We need a seal between the plastic canopy and the body of a crop-spraying drone, to keep spray mist and dust off the electronics.

Measure from the body's centre. The joint is flat and follows a 16-cornered outline. In one quarter the corners are (167, 33), (137, 56), (112.3, 128) and (46.5, 166), and the rest is mirrored both ways. The outer faces of both parts lie 0.5 mm inside that line. The body's rim is 2.4 mm wide and the canopy's 2.2 mm. In the middle of the rear side, at y = -166, a glued-in status lens takes the place of the body's rim over 28 mm. Under the joint its edge is 2 mm wide, lies 0.25 mm lower than the rim and has corners rounded to 1 mm. Outside, against the body's face, its flange stands 2.5 mm above the rim. The two plastics shrink unlike, so the canopy's edge may lie up to 0.75 mm further in or out than the body's.

Six screw bosses, 9 mm across, stand 157 mm from the centre every 60 degrees, the first on the x axis. They meet and hold the joint 1 mm open. The screws are only snug, so the seal must close easily. The canopy comes off for service. 1,000 a year.

The bosses fix the gap at 1 mm, so the seal only has to be thicker than that and soft. Closed-cell foam 1.5 mm thick is squeezed by a third, which snug screws can do, and it soaks up no spray. Over the status lens the gap is 1.25 mm, so the foam is squeezed by only 0.25 / 1.5 = 17%, and it doesn't reach the bottom of the lens's rounded corners. Sealant must fill the step and the corners level with the rim when the lens is glued in. The lens's flange reaches 2.5 - 1 = 1.5 mm up the canopy's face with no play. A canopy edge that lies further out comes down on it and can hold the joint up to 2.5 mm open there, which 1.5 mm of foam doesn't fill. The lens's designer is therefore asked to end the flange level with the rim, 2.5 mm lower; until that is done, the joint can leak there.

The ring's outer edge follows the faces of body and canopy, so nothing stands out. It is 4 mm wide. With the canopy's edge 0.75 mm further in, its whole rim lies on foam; with it 0.75 mm further out, 2.2 - 0.75 = 1.45 mm of the rim does. On the x axis the inner edge is at 162.5 mm and the bosses end at 161.5 mm, so the ring clears them by 1 mm and needs no notches.

It is cut in one piece from sheet on a steel-rule die, which leaves no joint to leak. The corners have 1 mm radii. Nothing in the ring's shape holds it on the 2.4 mm rim, and loose it can slip off when the canopy is put on. So the sheet is bought with a self-adhesive back, and the ring is stuck to the body's rim, flush with its outer face, where it stays when the canopy comes off. The sealant at the lens must not be silicone, on which the adhesive doesn't hold. The model below leaves out the adhesive, a film of about 0.05 mm that raises the squeeze to 0.55 / 1.5 = 37%, which is still easy for snug screws. The sealant and the lower flange belong to the lens.

CAD program (CadQuery, mm):

```python
"""Canopy gasket, not squeezed. x and y count from the body's centre, z from the body's rim.
Its underside is self-adhesive and sticks to that rim; the adhesive's film isn't drawn."""

import math
import cadquery as cq

DRAFT = 0.7
ARM_STEP = 60
FACE_R, FACE_HALF, WAIST, SHOULDER_Y, END_Y = 167, 33, (137, 56), 128, 166
BODY_TOP = 28
BODY_PARTING = -12
GASKET_T = 1.5
GASKET_W = 4
GASKET_CORNER = 1


def sin(angle):
    return math.sin(math.radians(angle))


def cos(angle):
    return math.cos(math.radians(angle))


def tan(angle):
    return math.tan(math.radians(angle))


def mirrored(points):
    """An outline from its half on the +y side."""
    return [*points, *[(x, -y) for x, y in points[::-1]]]


def inset(points, d):
    """The corners of an anticlockwise polygon, moved in by d."""
    moved = []
    for a, b, c in zip([points[-1], *points], points, [*points[1:], points[0]]):
        u = (cq.Vector(*b) - cq.Vector(*a)).normalized()
        v = (cq.Vector(*c) - cq.Vector(*b)).normalized()
        k = d / (1 + u.dot(v))
        moved.append((b[0] - k * (u.y + v.y), b[1] + k * (u.x + v.x)))
    return moved


def prism(points, height, radius):
    """A plate through the corners, each rounded by the radius."""
    return cq.Workplane("XY").polyline(points).close().extrude(height).edges("|Z").fillet(radius)


def on_face(y):
    """The point at y on the outline's side that faces 60 degrees from the x axis."""
    return (FACE_R - y * sin(ARM_STEP)) / cos(ARM_STEP), y


QUARTER = [(FACE_R, FACE_HALF), WAIST, on_face(SHOULDER_Y), on_face(END_Y)]
BODY_PLAN = mirrored([*QUARTER, *[(-x, y) for x, y in QUARTER[::-1]]])
RIM_INSET = (BODY_TOP - BODY_PARTING) * tan(DRAFT)
GASKET_EDGES = inset(BODY_PLAN, RIM_INSET), inset(BODY_PLAN, RIM_INSET + GASKET_W)

result = prism(GASKET_EDGES[0], GASKET_T, GASKET_CORNER).cut(
    prism(GASKET_EDGES[1], GASKET_T, GASKET_CORNER)
)
```
